A transformer's supply winding needs a filler at each of its two ends, to support its end turns and keep it away from the output winding above.

The winding is 5 mm deep and 45.5 mm long, and lies on a former measuring 96.0 × 56.5 mm between cheeks 62 mm apart. Above it come 0.8 mm of insulation that reaches both cheeks, then the output winding, which stops 2 mm short of them. The path over surfaces between the windings must be at least 8.9 mm.

Two wire ends in 1.6 mm sleeves leave through the filler. Measured from the coil's centre, they are at x −51.5, y 6.8 and x −50.6, y −20.4 mm. Varnish has to soak in later, and the coil reaches 120 °C. Use the same piece at both ends, so 40,000 a year.

The insulation's edge gives 0.8 mm of the path and the output winding's own margin 2 mm, so 6.1 mm is left to find. I make the filler 7 mm wide, for 9.8 mm in all. Two of them leave 48 mm between the cheeks for a winding that needs 45.5 mm.

Adhesive polyester mat tape is wound on before the wire. It is porous, so varnish fills it and leaves no hollow path. It also builds up evenly round the corners.

The tape reaches the winding's full 5 mm depth. The end turns of every layer then have something to lean on, and the insulation above lies flat.

Two slots, 1.8 mm wide, open outward from the wire ends. Each sleeved end drops in without making a lump under the next layer.

The part in FreeCAD (millimetres):

```python
"""Outer margin tape."""

import FreeCAD as App
import Part
from FreeCAD import Vector
from math import copysign

PLAY = 0.1
TONGUE = 44.4
STACK = 82
LEG = TONGUE / 2
BORE_L = STACK + 0.7
BORE_W = TONGUE + 0.4
BORE_R = 0.5
MARGIN = {"inner primary": 2.5, "outer primary": 7, "secondary": 2}
SLEEVE = {"inner primary": 1.6, "outer primary": 1.6, "secondary": 2.6}  # across the PTFE sleeves on the wire's ends
LEAD_BUILD = {"inner primary": 4.7, "outer primary": 9, "secondary": 16}  # how far from the bore they come out
BELLY = 0.14  # the turns cross at the coil's ends, which bow out by this share of their build; the sides are pressed flat
THICK = {"tube": 1.6, "inner primary": 4, "interlayer": 0.25, "outer primary": 5, "barrier": 0.8, "secondary": 7.7, "wrap": 0.4}
BUILD = {}  # from and to, outward from the bore
reach = 0
for part, thick in THICK.items():
    BUILD[part] = reach, reach + thick
    reach += thick
BAYS = 4
PITCH = 13.6
BAY_Y = [(k - (BAYS - 1) / 2) * PITCH for k in range(BAYS)]


def girth(build):
    """The coil's outline at a build over its bore."""
    x, y = BORE_L / 2 - BORE_R, BORE_W / 2 - BORE_R
    bow = x + BELLY * build
    outline = Part.Wire([
        Part.Arc(Vector(x, -y, 0), Vector(bow, 0, 0), Vector(x, y, 0)).toShape(),
        Part.LineSegment(Vector(x, y, 0), Vector(-x, y, 0)).toShape(),
        Part.Arc(Vector(-x, y, 0), Vector(-bow, 0, 0), Vector(-x, -y, 0)).toShape(),
        Part.LineSegment(Vector(-x, -y, 0), Vector(x, -y, 0)).toShape(),
    ])
    return Part.Face(outline).makeOffset2D(BORE_R + build)


def coil_layer(name, height):
    inside, outside = [girth(build).translated(Vector(0, 0, -height / 2)).extrude(Vector(0, 0, height))
                       for build in BUILD[name]]
    return outside.cut(inside)


def lead_out(name, side, y):
    """Where an end of a winding leaves the coil, bedded in its margin tape."""
    build = LEAD_BUILD[name]
    return name, side * (BORE_L / 2 + build + BELLY * build * (1 - (2 * y / BORE_W) ** 2)), y


LEADS = {"H1": (*lead_out("inner primary", -1, BAY_Y[3]), 1), "H3": (*lead_out("outer primary", -1, BAY_Y[2]), 2),
         "H2": (*lead_out("inner primary", -1, BAY_Y[1]), 3), "H4": (*lead_out("outer primary", -1, BAY_Y[0]), 4),
         "X1": (*lead_out("secondary", 1, BAY_Y[3]), 8), "X2": (*lead_out("secondary", 1, BAY_Y[0]), 5)}


def lead_ways(names, width, height):
    """A slot outward from each lead of these windings."""
    ways = []
    r = width / 2
    for name, x, y, _ in LEADS.values():
        if name in names:
            end = x + copysign(LEG, x)
            z = -height / 2
            bed = Part.Arc(Vector(x, y + r, z), Vector(x - copysign(r, x), y, z), Vector(x, y - r, z)).toShape()
            sides = Part.makePolygon([Vector(x, y - r, z), Vector(end, y - r, z), Vector(end, y + r, z), Vector(x, y + r, z)])
            ways.append(Part.Face(Part.Wire([bed] + sides.Edges)).extrude(Vector(0, 0, height)))
    return ways


name = "outer primary"

tape = coil_layer(name, MARGIN[name])
for way in lead_ways([name], SLEEVE[name] + 2 * PLAY, 2 * MARGIN[name]):
    tape = tape.cut(way)

result = tape
Part.show(result)
```
